The lid lock's steel plates swing on small bushes, seven in each machine, so 14,000 a year. Six carry hooks and links; the seventh is the stop in the crank's 7.6 mm curved slot.

Each bush stands on a flat steel face and is clamped there by an M5 × 12 button-head screw, head 9.5 mm across. The screw must reach 5 mm into the part behind and is tightened to 2 N·m. For four bushes that part is a tapped 5 mm plate. For the two hook pivots and the stop it is the 3 mm lock plate, with a clinch nut in a 6.4 mm hole from the back, which gives about 3 mm of thread. The swinging plate is 5 mm thick with a 7.1 mm hole. It must stay free when the screw is tight, and must not rub on the face behind.

Movement is slow, under 90°, a few times an hour. A hook's pivot carries about 112 N when someone pulls at the closed lid; the stop takes 56 N. The lock sits in a dry space at room temperature.

The screw must be tight while the plate stays loose, so the bush takes the clamping and the plate only rides on it. Its 7 mm length is what a 12 mm screw leaves after its 5 mm in the part behind. A 1.5 mm flange holds the plate off the face behind, and the remaining 5.5 mm gives the 5 mm plate half a millimetre of play.

The outside is 7 mm for the 7.1 mm hole, and the bore 5.2 mm for the screw. That leaves a 0.9 mm wall, or 0.6 mm at the chamfered end. At 2 N·m the screw pulls roughly 2 / (0.2 × 0.005) = 2,000 N, or 2,000 / 10.9 = 183 MPa at that end, which is why the torque is kept low.

Bearing pressure is small: 112 / (7 × 5) = 3.2 MPa. Brass C360 runs well against steel at that load and turns quickly from bar. The flange is 12 mm across, so the plate cannot slip over it. A 0.3 mm chamfer leads the plate on.

The part in OpenSCAD (millimetres):

```openscad
// Pivot bush.

$fn = 96;

BUSH_D = 7;
BUSH_BORE = 5.2;
BUSH_RIM = 12;
BUSH_FLANGE = 1.5;
BUSH_L = 7;

d = BUSH_D;
length = BUSH_L;
flange = BUSH_FLANGE;

r = BUSH_BORE / 2;
rim = BUSH_RIM / 2;

rotate_extrude()
    polygon([
        [r, 0],
        [rim, 0],
        [rim, flange],
        [d / 2, flange],
        [d / 2, length - 0.3],
        [d / 2 - 0.3, length],
        [r, length]
    ]);
```
